- Vertical shaft between a toothed pulley and the rotor that carries a wafer, in a cleanroom pre-aligner.
- Datum: the face under the rotor's hub, z up, angles anticlockwise from above, from the key's middle.
- Rotor hub: centring bore 12, 4 deep; M3 screws on radius 12.5 at -4.3°, 115.7° and 235.7°. This angle ties the arms to home vanes on the pulley.
- Bearings: two, 15 x 28 x 7, middles at z -12.5 and -47.5, with a loose spacer between. They are pushed on from below, and held by an M15 x 1 nut 6.5 long.
- Fixed housing: top at z -9.
- Pulley: bore 12, 17 long, top face at z -60.5; key 4 x 4 x 14.
- Loads: 1.9 N m of torque at most, and 20 N from a wiping hand at radius 153.
- 150 a year.

Three things are asked of this shaft: true running, a fixed angle between pulley and rotor, and strength against a hand on an arm. It is turned from 303 bar, which cuts freely and needs no coating against rust.

The two bearing seats are ground to 15 js5. Between them the shaft is relieved to 14.4 mm, so beyond the lower seat the upper bearing slides freely. An 18.5 mm shoulder stops its inner ring, and the nut clamps both bearings and the spacer against it.

The hand bends the shaft with 20 x 153 = 3,060 N mm. At the relief beside the shoulder, 14.4 mm outside and 8 inside, that gives 3,060 / 265 mm³ = 12 MPa.

The key carries 1,900 / 6 = 317 N at the pulley's seat, and also sets the vanes' angle to the three M3 threads in the flange. The flange is 33 mm across and 7 thick. A 3 mm high pilot centres the hub.

The model, in build123d:

```python
"""Spindle. z = 0 is the face that carries the rotor hub. The two bearing seats are ground to js5; below them: M15 x 1, pulley seat with its keyway."""

import math
from build123d import *

FIT = 0.04  # half of it comes off the pilot and the pulley's seat
PRESS = 0.02  # comes off the keyway's width, so that it grips the key
EDGE = 0.4
ROTOR_ANGLE, LIFT_ANGLE = -33.3, -34.3
THIRDS = (0, 120, 240)
NECK_Z = 143
HUB_SCREW_R = 12.5
HUB_SCREW_TURN = 60
SPINDLE_BEARING = (15, 28, 7, 19.2)  # 6902: bore, outside, width, inner ring
HOUSING_Z = 92
HOUSING_TOP = 134
SHOULDER_D, SPINDLE_FLANGE_D, SPINDLE_FLANGE_T, SPINDLE_PILOT, SPINDLE_PILOT_L, SPINDLE_BORE = 18.5, 33, 7, 12, 3, 5
WIDE_BORE, WIDE_BORE_L, DRILL_POINT = 8, 45, 140
RELIEF_D = 13.4
RELIEF_L = 2
WHEEL_RELIEF_D = 14.4
WAIST_Z = (HOUSING_Z + SPINDLE_BEARING[2] + RELIEF_L, HOUSING_TOP - SPINDLE_BEARING[2] - RELIEF_L)  # the spindle is relieved between its bearings
SEAT_D = 12
SPINDLE_Z = 65
BELT_Z = 78
BIG_FACE = 9
SEAT_Z = BELT_Z + BIG_FACE / 2
KEY_W = 4
KEY_L = 14
SHAFT_KEYWAY = 2.5
KEY_FLOOR, KEY_Z = SEAT_D / 2 - SHAFT_KEYWAY, (SPINDLE_Z + SEAT_Z) / 2
KEY_ANGLE = ROTOR_ANGLE - LIFT_ANGLE - 90  # the key's angle in the machine when an arm of the rotor stands at ROTOR_ANGLE
UP = (0, 0, 1)
RIGHT = (1, 0, 0)
BACK = (0, 1, 0)
HANGS = (Align.CENTER, Align.CENTER, Align.MAX)


def at(x, y, z, way=UP):
    """A place whose z axis points the given way."""
    return Location(Plane((x, y, z), x_dir=BACK if way[0] else RIGHT, z_dir=way))


def on(points, z, way=UP):
    return [at(x, y, z, way) for x, y in points]


def ring(radius, angles, turn=0, x=0):
    return [(x + radius * math.cos(math.radians(a + turn)), radius * math.sin(math.radians(a + turn))) for a in angles]


def drill(places, d, depth):
    with Locations(*places):
        Cylinder(d / 2, depth, align=HANGS, mode=Mode.SUBTRACT)


def outline(points, plane=Plane.XY, radius=0):
    with BuildSketch(plane) as sketch:
        with BuildLine():
            Polyline(*points, close=True)
        make_face()
        if radius:
            fillet(sketch.vertices(), radius)
    return sketch.sketch


def turned(*steps):
    """The half section of a round piece, from (diameter, z) pairs."""
    return outline([(d / 2, z) for d, z in steps], Plane.XZ)


def rims(part, *which):
    """The circular edges about the z axis at the given (diameter, z)."""
    return [e for e in part.edges().filter_by(GeomType.CIRCLE)
            if any(abs(2 * e.radius - d) < 1e-3 and (e.arc_center - Vector(0, 0, z)).length < 1e-3 for d, z in which)]


def key_plan(z, undersize=0):
    """On the floor of the spindle's keyway, which looks along x."""
    with BuildSketch(at(KEY_FLOOR, 0, z, RIGHT)) as plan:
        SlotOverall(KEY_L, KEY_W - undersize, rotation=90)
    return plan.sketch


journal = SPINDLE_BEARING[0]
shoulder, thread, seat, end = (z - NECK_Z for z in (HOUSING_TOP, HOUSING_Z - RELIEF_L / 2, SEAT_Z, SPINDLE_Z))
waist_low, waist_high = (z - NECK_Z for z in WAIST_Z)
pilot, seat_d = SPINDLE_PILOT - FIT / 2, SEAT_D - FIT / 2
step, cone = SPINDLE_PILOT_L - WIDE_BORE_L, (WIDE_BORE - SPINDLE_BORE) / 2 / math.tan(math.radians(DRILL_POINT / 2))
with BuildPart() as part:
    revolve(turned((SPINDLE_BORE, end), (seat_d, end), (seat_d, seat), (journal, seat), (journal, thread), (RELIEF_D, thread), (RELIEF_D, thread + RELIEF_L),
                   (journal, thread + RELIEF_L), (journal, waist_low), (WHEEL_RELIEF_D, waist_low), (WHEEL_RELIEF_D, waist_high), (journal, waist_high),
                   (journal, shoulder - RELIEF_L), (WHEEL_RELIEF_D, shoulder - RELIEF_L), (WHEEL_RELIEF_D, shoulder),
                   (SHOULDER_D, shoulder), (SHOULDER_D, -SPINDLE_FLANGE_T), (SPINDLE_FLANGE_D, -SPINDLE_FLANGE_T),
                   (SPINDLE_FLANGE_D, 0), (pilot, 0), (pilot, SPINDLE_PILOT_L), (WIDE_BORE, SPINDLE_PILOT_L), (WIDE_BORE, step), (SPINDLE_BORE, step - cone)), Axis.Z)
    chamfer(rims(part, (seat_d, end), (pilot, SPINDLE_PILOT_L), (SPINDLE_FLANGE_D, 0), (SPINDLE_FLANGE_D, -SPINDLE_FLANGE_T)), EDGE)
    chamfer(rims(part, (journal, seat)), 0.7)
    extrude(key_plan(KEY_Z - NECK_Z, PRESS), SHAFT_KEYWAY, mode=Mode.SUBTRACT)
    drill(on(ring(HUB_SCREW_R, THIRDS, ROTOR_ANGLE + HUB_SCREW_TURN - KEY_ANGLE), 0), 3, SPINDLE_FLANGE_T)  # M3

result = part.part
```
